Over the brake of a robot's elbow motor, this part carries an encoder board, a tube bearing and the drive board. Its foot stands on z = 0 round a Ø64.76 × 1 spigot, held by three M3 screws on Ø76 from 110°; a ledge of Ø82 must pass over it. The brake is Ø64 and ends at 13. The encoder board, Ø64, lies at 20.2 to 21.8 with three M2 screws on Ø59 from 10°, and must be centred on the 20 × 27 × 4 bearing at 20 to 24, which a cable tube pushes upwards. The drive board lies at 27.8 on 3 mm spacers with three M3 on Ø76 from 90°, and sheds its transistors' heat downwards through a pad. Leads rise at 60°, 180° and 191°. Beside the foot, other M3 heads, Ø5.5, stand on Ø76 at 150° and 270°, and at 30° a cable bracket, 7 mm wide, is screwed down from above once this part is on. Encoder gaps must hold within 0.1 mm. 1,500 a year.

Encoder gaps and heat call for a stiff, conducting piece, so I turn it from 6061. The Ø64.8 pilot bore and the bearing's seat are cut in one chucking and share an axis.

It is a 3 mm deck on three legs, 24.8 mm high and Ø81.4 outside, so the ledge passes. The legs are 8.3 mm thick and span 62° each. The windows between them, centred on 49°, 169° and 289°, let the leads rise and a feeler reach the encoder gaps.

The bearing's seat, Ø26.98, is only 2.2 mm deep. The bearing's other 1.8 mm stands out below the deck and centres the encoder board, which is screwed to the deck's underside. A 0.8 mm lip above takes the tube's push.

Counterbores, 3.2 mm deep, sink the M3 heads, so the deck's top stays flat for the heat pad. The legs also hold the drive board's threads.

The model, in build123d:

```python
"""Elbow carrier. Heights count from the joint's output face, so the foot, z = 0 in the brief, lies here at z = 106."""

from dataclasses import dataclass
from math import cos, hypot, radians, sin
from build123d import *

SEAT_GRIP = 0.02
PITCH = {2: 0.4, 2.5: 0.45, 3: 0.5, 4: 0.7, 5: 0.8, 6: 1, 8: 1.25, 12: 1, 20: 1.5}  # ISO 261; M12 and M20 fine
CLEAR = {2: 2.4, 2.5: 2.9, 3: 3.4, 4: 4.5, 5: 5.5, 6: 6.6, 8: 9}  # ISO 273
JOINT_SIZES = dict(
    name=("Large", "Elbow", "Wrist"),
    shell=(150, 112, 88),
    to_port=(103, 86, 57),  # output face to the port's axis
    to_cap=(84, 64, 58),  # port's axis to the top of the cap
    port=(87, 66, 57),  # joint axis to the port's face
    port_root=(143, 106, 84),  # the port's diameter at the joint axis
    blend=(9, 7, 11),
    cap=(130, 95, 76),
    rim_circle=(141, 105, 82),
    rim_screw=((3, 8), (2.5, 6), (2, 6)),  # screws and dowels: size, length
    rim_edge=(1.2, 0.8, 0.7),
    cap_play=(1.1, 0.9, 0.5),
    # Inside of the housing
    wall=(5.5, 4.5, 3.5),
    bore=(142, 106, 83.5),
    mouth=(132, 98, 76),
    mouth_ring=(11, 9, 6),
    port_ring=(12, 10, 8),
    ledge=(8, 6, 5),
    ledge_circle=(121, 90, 70),
    ledge_screw=((6, 20), (4, 14), (3, 12)),
    count=(12, 12, 8),  # screws in the ledge, and in the output flange
    # Output flange and cable tube
    flange=(10, 6, 5),
    pilot=((110, 3), (84, 2.5), (68, 2)),  # diameter, depth
    pilot_play=(0.12, 0.1, 0.06),
    output_circle=(126, 95, 76),
    output_screw=((6, 20), (4, 14), (3, 12)),
    dowel=((5, 16), (4, 12), (3, 10)),
    gap_seal=((140, 145, 4), (104, 108, 3), (82, 85, 2.5)),  # track, outside, width
    cord=(2, 1.5, 1.5),  # of the O-ring under the cap
    tube=((20, 24), (16, 19), (12, 14)),  # bore, outside
    tube_seal=((26.5, 2), (21.5, 2), (16, 1.5)),  # outside, width
    # Crossed roller bearing
    cross=((26, 138, 22.5), (20, 85, 18.5), (16, 70, 16.5)),  # bore, outside, width
    rollers=(98, 61, 49),  # their pitch circle; the bearings bear tilting moments of 590, 156 and 91 N m
    nose=(80, 60, 48),
    hub_circle=(62, 46, 36),
    hub_screw=((8, 25), (6, 16), (5, 12)),
    # Strain wave gear
    gear=("size 32", "size 25", "size 20 short cup"),
    ratio=(120, 100, 100),
    cup=((82, 42), (62, 34), (50, 14)),  # this and the next pairs: diameter, length
    spline=((110, 14), (85, 10), (70, 6)),
    spigot=(90, 67, 55),
    case=((86, 112), (67, 85), (55, 70)),  # bore at the bearing, outside
    boss=((54, 4), (42, 3), (33, 2.5)),
    clamp_ring=(2, 1.5, 1.5),
    cup_circle=(40, 30, 24),
    cup_screw=((8, 16), (6, 12), (4, 10)),
    stack_circle=(100, 75, 62),
    stack_screw=((5, 45), (4, 50), (3, 30)),
    wave=((14, 3.2), (11, 3.2), (5, 1.7)),  # width, web
    wave_circle=(33, 28, 20.5),
    wave_screw=((3, 10), (3, 10), (2.5, 6)),
    # Motor, brake, encoders and board
    body=(110, 82, 63),
    lugs=((134, 1.5), (103, 1), (80, 11)),  # over the lugs, half the arc between them
    stator=((56, 94, 30, 5), (42, 70, 23, 4), (30, 50, 14, 3)),  # bore, outside, stack, end turns
    shaft=((44, 38, 34.8, 31, 30), (38, 30, 24.8, 23, 22),
           (27, 22, 19.8, 18, 17)),  # collar, rotor seat, brake seat, its flats, encoder seat
    front=(("6808", 40, 52, 7), ("6707", 35, 44, 5), ("6705", 25, 32, 4)),
    rear=(("6707", 35, 44, 5), ("6705", 25, 32, 4), ("6704", 20, 27, 4)),
    steady=(("6705", 25, 32, 4), ("6704", 20, 27, 4), ("6702", 15, 21, 4)),  # carries the cable tube beside its encoder ring
    retainer=((33.9, 40, 0.8), (24.2, 28.5, 0.5), (19.3, 23.2, 0.5)),  # groove, outside, thickness
    wave_washer=((46, 0.4, 5), (39, 0.3, 5), (28, 0.25, 4)),  # bore, thickness, waves: preloads of 80, 45 and 23 N
    lip_seal=((52, 5), (42, 4), (32, 4)),
    plate=(8, 5, 5.5),
    post_circle=(102, 76, 56.5),
    plate_screw=((3, 14), (3, 10), (3, 10)),
    carrier_screw=((3, 40), (3, 30), (3, 30)),
    brake=((84, 16), (64, 12), (50, 11)),
    brake_circle=(74, 56, 44),
    brake_screw=((4, 20), (3, 16), (2.5, 16)),
    rings=((56, 40), (46, 34), (38, 28)),  # encoder rings of motor and output
    shim=(42, 30, 24),  # DIN 988: outside
    board=((124, 22), (94, 18), (74, 15)),  # outside, cable hole
    power_plug=(("XT60", 14, 11), ("XT30", 10, 9), ("XT30", 10, 6)),  # kind, length, bend behind it
    motor_plug=("MR60", "MR30", "MR30"),
    motor_wire=("AWG14", "AWG16", "AWG22"),
    bridge=((-24.5, 26), (-19.5, 15), (-15, 13)),  # middle of the six power transistors
    gap_pad=((12, 36), (8, 36), (6, 24)),
    encoder_row=(-2, -8, -2),  # y of the encoders' socket
    lead_lengths=((75, 60, 45), (55, 50, 40), (50, 50, 34)),  # motor, brake, encoders
    side_tails=((35, 54), (29, 45), (26, 44)),  # from the tie to the power plug and to the bus plug
    centre_tails=((33, 30), (29, 29), (22, 26)),
    # Ratings, with gears that pass 75% of the motor's torque, less the drag of seals and bearings
    motor=((3.7, 17.5), (1.85, 11), (0.5, 3)),  # N m, A; at full speed each winding induces 44 V or less
    trunk_amps=(10.5, 5, 4),  # lasting current that passes on to the next joint
    trunk_fuse=(None, 6.3, 5),  # A, slow; after a Large joint the wire still bears the breaker's current
    holds=(4.5, 2, 0.5),  # N m of the brake
    # The lasting torque is the lesser of what the motor gives (315, 132 and 34 N m) and the gear bears as a mean (281, 140 and 34).
    torque=((281, 459), (132, 200), (34, 57)),  # N m at the joint, lasting and peak
    speed=(120, 180, 180),  # degrees a second
)
RIM = 4
NOSE, SPIGOT, WAVE_PILOT, RUNNING = 1, 1.5, 0.8, 0.5  # pilot depths, and the gap to what turns
HUB_SEAL_LAND = 2
SHOULDER = 0.8
WAVE_WASHER_FITTED = 1
PCB = 1.6
SPACER = 3
RING_HEIGHT = 5
AIR_GAP = 0.5
READ_HEAD = 0.7
SHIM = 0.5  # under the motor's ring; chosen for each drive from 0 to 1 in steps of 0.1, to give the air gap
DECK, CARRIER_PILOT, CARRIER_WINDOW = 3, 1, (29, 2, 4.5)  # half a window's angle, depth past the bore, corner radius
TIE_ANGLE = 30
WINDOW_ANGLE, BOARD_ANGLE, CARRIER_ANGLE, READER_ANGLE = 49, 90, 110, 130  # the first of three windows or screws
TUBE_BOSS = 5


class JointSize:
    """One column of JOINT_SIZES, and the heights that follow from stacking its parts."""

    def __init__(self, column):
        vars(self).update({key: sizes[column] for key, sizes in JOINT_SIZES.items()})
        self.end_z = self.to_port + self.to_cap - RIM
        self.cross_z = self.flange - NOSE
        self.gear_z = self.cross_z + self.cross[2]
        self.motor_z = self.gear_z + self.cup[1]
        self.spline_z = self.motor_z - self.spline[1]
        self.shaft_z = self.motor_z - RUNNING - WAVE_PILOT
        self.seal_z = self.motor_z + SPIGOT + 0.2
        self.front_z = self.seal_z + self.lip_seal[1] + SHOULDER + WAVE_WASHER_FITTED
        self.floor_z = self.front_z + self.front[3]
        self.stack_z = self.floor_z + RUNNING + self.stator[3]
        self.rear_z = self.stack_z + self.stator[2] + self.stator[3] + RUNNING
        self.plate_z = self.rear_z + SPIGOT
        self.brake_z = self.rear_z + self.plate
        self.locating_z = self.brake_z - self.rear[3]
        self.post_z = self.brake_z - CARRIER_PILOT
        self.flats_z = self.brake_z + 1.5
        self.shim_z = self.brake_z + self.brake[1] + RUNNING
        self.ring_z = self.shim_z + SHIM
        self.reader_z = self.ring_z + RING_HEIGHT + AIR_GAP + READ_HEAD
        self.deck_z = self.reader_z + PCB + DECK
        self.steady_z = self.deck_z - SHOULDER - self.steady[3]
        self.board_z = self.deck_z + SPACER
        self.tube_z = -self.pilot[1] - TUBE_BOSS
        self.shaft_bore = self.tube[1] + 1
        self.hub_seal = self.cross[0] + 2 * HUB_SEAL_LAND
        self.flanged = self.cross[1] > self.case[1]  # a bearing larger than the gear has its own circle of screws
        self.carrier_bore = self.brake[0] + 0.8
        self.slim = self.body - 0.6  # what passes through the housing's ledge


LARGE, ELBOW, WRIST = SIZES = [JointSize(column) for column in range(3)]
DOWN = (Align.CENTER, Align.CENTER, Align.MAX)


def polar(radius, angle):
    return radius * cos(radians(angle)), radius * sin(radians(angle))


def circle(diameter, count, first=None):
    """Places evenly spaced on a circle, half a step from +x unless the first angle is given."""
    return [polar(diameter / 2, (180 / count if first is None else first) + k * 360 / count) for k in range(count)]


def half_section(*corners):
    """Points (radius, z) of a turned piece from corners (diameter, z) or (diameter, z, chamfer)."""
    points = []
    for k, (d, z, *edge) in enumerate(corners):
        if not edge:
            points.append((d / 2, z))
            continue
        for other in (corners[k - 1], corners[(k + 1) % len(corners)]):
            share = edge[0] / hypot((other[0] - d) / 2, other[1] - z)
            points.append((d / 2 + share * (other[0] - d) / 2, z + share * (other[1] - z)))
    return points


def turn(points, mode=Mode.ADD, about=Plane.XY):
    """Revolves a half section about a plane's z axis, in the part that is being built."""
    with BuildSketch(Plane(about.origin, -about.x_dir, about.y_dir)) as half:
        Polygon(*points, align=None)
    revolve(half.sketch, Axis(about.origin, about.z_dir), mode=mode)


def above(z):
    return Plane.XY.offset(z)


def below(z):
    return Plane((0, 0, z), (1, 0, 0), (0, 0, -1))


@dataclass
class Holes:
    """Like holes that go into a face. A tapped hole has its thread's diameter and depth."""

    name: str
    face: Plane
    at: list
    d: float
    depth: float
    kind: str = "plain"  # or tapped, reamed, flat
    through: bool = True
    head: tuple = None  # counterbore: diameter, depth

    @property
    def drilled(self):
        """Diameter and depth of the drilled hole."""
        if self.kind == "tapped":
            return round((self.d - PITCH[self.d]) * 20) / 20, self.depth + 3 * PITCH[self.d] * (not self.through)
        if self.kind == "reamed":
            return self.d - 0.2, self.depth + (not self.through)
        return self.d, self.depth

    def seats(self, lift=0):
        """Where the heads of the screws bear."""
        return [Location(self.face) * Pos(x, y, lift - (self.head[1] if self.head else 0)) for x, y in self.at]

    def threads(self):
        return [{"male": False, "d": self.d, "pitch": PITCH[self.d], "from": list(seat.position),
                 "to": list((seat * Pos(0, 0, -self.depth)).position)} for seat in self.seats()]


def drill(*patterns):
    """Cuts patterns of holes in the part that is being built."""
    for holes in patterns:
        with Locations(*[Location(holes.face) * Pos(x, y) for x, y in holes.at]):
            Cylinder(holes.d / 2, holes.depth, align=DOWN, mode=Mode.SUBTRACT)
            if holes.drilled[1] > holes.depth:
                Cylinder(holes.drilled[0] / 2, holes.drilled[1], align=DOWN, mode=Mode.SUBTRACT)
            if holes.head:
                Cylinder(holes.head[0] / 2, holes.head[1], align=DOWN, mode=Mode.SUBTRACT)


def post_places(j):
    """Three screws of the rear plate, and three that hold the carrier as well."""
    return circle(j.post_circle, 3, TIE_ANGLE) + circle(j.post_circle, 3, CARRIER_ANGLE)


def carrier_section(j):
    seat, lip, roof = j.steady[2] - SEAT_GRIP, j.deck_z - SHOULDER, j.deck_z - DECK
    return half_section((j.carrier_bore, j.post_z, 0.3), (j.slim, j.post_z, 0.3), (j.slim, j.deck_z, 0.3), (seat - 3, j.deck_z),
                        (seat - 3, lip), (seat, lip), (seat, roof, 0.3), (j.carrier_bore, roof))


def reader_holes(j):
    return Holes("reader screws", below(j.reader_z), circle(j.brake[0] - 5, 3, -READER_ANGLE), CLEAR[2], PCB)


def carrier_holes(j):
    deck = above(j.deck_z)
    return [
        Holes("carrier screws", deck, post_places(j)[3:], CLEAR[3], j.deck_z - j.post_z, head=(8, 3.2)),  # heads below the deck
        Holes("board screws", deck, circle(j.post_circle, 3, BOARD_ANGLE), 3, 7, "tapped", False),
        Holes("reader screws", below(j.deck_z - DECK), reader_holes(j).at, 2, DECK, "tapped"),
    ]


j = ELBOW

half, depth, corner = CARRIER_WINDOW
with BuildPart() as piece:
    turn(carrier_section(j))
    with BuildSketch(mode=Mode.PRIVATE) as window:
        Polygon((0, 0), polar(j.body, -half), polar(j.body, half), align=None)
        Circle(j.carrier_bore / 2 - depth, mode=Mode.SUBTRACT)
        fillet(window.vertices().group_by(Axis.X)[0], corner)
    with BuildSketch(above(j.post_z)):
        with PolarLocations(0, 3, WINDOW_ANGLE):
            add(window.sketch)
    extrude(amount=j.deck_z - j.post_z, mode=Mode.SUBTRACT)
    drill(*carrier_holes(j))

result = piece.part
```
